- Stops a drone's two batteries from sliding forward, and holds their front ends down.
- Datum: the tray's top face, at the middle of the batteries' front faces; Y aft, Z up.
- Batteries: side by side, together 124 mm wide, 76 mm high and 2.05 kg each. They slide in from behind, by hand, and their soft cases must not be dented.
- A belt, 20 × 1.5 mm, runs round both at Z = 20 and must draw them against this part.
- Two M4 screws into the tray's mounts at X = ±68, Y = −13.
- The bay's front wall is at Y = −42, its sides at X = ±88.
- Worst load: 3 g forward.
- One per machine, 400 a year; splashed with chemicals.

Two bends in one strip do both jobs: a foot to screw down, an upright back as the stop, and a lip over the batteries. At 400 a year that means laser cutting and a press brake, with no tool of its own.

At 3 g the batteries push with 4.1 × 29.4 = 121 N, at half their height. That is 121 × 0.038 = 4.6 N m at the lower bend. In 2 mm sheet, 150 mm wide, it gives 4,600/100 = 46 MPa, a quarter of what 5052-H32 bears, and this grade bends without cracking.

The back stands 2 mm ahead of the batteries and the lip 2 mm above them, which leaves room for foam pads. The lip is 18 mm deep, so it covers 16 mm of battery. Two slots, 24 × 5 mm, let the belt pass in front of the back and along the batteries' outer sides, so that tightening it pulls them home. Above the belt the back narrows to 90 mm.

The lip's two free corners point at the batteries as these slide in; left square, they could dent or pierce one that is pushed in a little high. Both are therefore rounded to 5 mm, which leaves the lip's rear edge 80 mm long, as wide as the foam pad under it. All edges are deburred before bending.

The part in build123d (millimetres):

```python
"""Pack keeper. The packs slide against the pads on its back and under its lip; the belt draws them to it.
The origin is on the back's rear face, 2 mm ahead of the brief's datum, so the screws' Y = -13 is -11 here."""

import math
from build123d import *

M4_CLEAR = 4.5
INSERT_FLANGE = (18, 2)
WELL_Z = 316
TRAY_T = 3
TRAY_INSERTS = [(x, y) for y in (-63, 124) for x in (-68, 68)]
PACK = (62, 190, 76)
PACK_Y = 45
STRAP = (20, 1.5)
STRAP_SLOT = (24, 5)
BELT_Z = 20
TRAY_Z = WELL_Z + INSERT_FLANGE[1]
KEEPER_PAD = (80, 12, 2)
KEEPER_T, KEEPER_BEND, KEEPER_FOOT, KEEPER_LIP, KEEPER_H, KEEPER_W, KEEPER_WAIST = 2, 2, 22, 18, PACK[2] + KEEPER_PAD[2], (150, 90), (40, 66)
KEEPER_CORNER = 5  # the lip's free corners, which face the packs as they slide in; all edges are deburred


def outline(points, plane=Plane.XY, inset=0):
    """A polygon on a plane; with inset, so much smaller all round."""
    points = [p for p, q in zip(points, points[1:] + points[:1]) if math.dist(p, q) > 1e-6]
    if sum(p[0] * q[1] - p[1] * q[0] for p, q in zip(points, points[1:] + points[:1])) < 0:
        points.reverse()
    with BuildSketch(plane) as sketch:
        Polygon(*points, align=None)
        if inset:
            offset(amount=-inset, kind=Kind.INTERSECTION)
    return sketch.sketch


KEEPER = Pos(0, PACK_Y - PACK[1] / 2 - KEEPER_PAD[2], TRAY_Z + TRAY_T)


def both_sides(points):
    return points + [(-x, y) for x, y in points[::-1]]


BELT_SLOTS = [(x * (PACK[0] + STRAP[1] / 2), BELT_Z) for x in (-1, 1)]
KEEPER_HOLES = [(x, y - KEEPER.position.Y) for x, y in TRAY_INSERTS[:2]]

(wide, narrow), (low, high), t = KEEPER_W, KEEPER_WAIST, KEEPER_T
line = [(-t - KEEPER_FOOT, 0), (0, 0), (0, KEEPER_H), (KEEPER_LIP, KEEPER_H), (KEEPER_LIP, KEEPER_H + t), (-t, KEEPER_H + t), (-t, t), (-t - KEEPER_FOOT, t)]
with BuildPart() as keeper:
    with BuildSketch(Plane.YZ) as section:
        Polygon(*line, align=None)
        for radius, corners in ((KEEPER_BEND, (line[2], line[6])), (KEEPER_BEND + t, (line[1], line[5]))):
            fillet(section.vertices().filter_by(lambda v: any(math.dist((v.X, v.Y), corner) < 0.01 for corner in corners)), radius)
    extrude(amount=wide / 2, both=True)
    extrude(outline(both_sides([(wide / 2, 0), (wide / 2, low), (narrow / 2, high), (narrow / 2, KEEPER_H + t)]), Plane.XZ), 2 * KEEPER_FOOT, both=True, mode=Mode.INTERSECT)
    fillet(keeper.edges().filter_by(Axis.Z).group_by(Axis.Y)[-1], KEEPER_CORNER)
    with BuildSketch(Plane.XZ):
        with Locations(*BELT_SLOTS):
            SlotOverall(*STRAP_SLOT, rotation=90)
    extrude(amount=t, mode=Mode.SUBTRACT)
    with Locations(*KEEPER_HOLES):
        Hole(M4_CLEAR / 2)

result = keeper.part
```
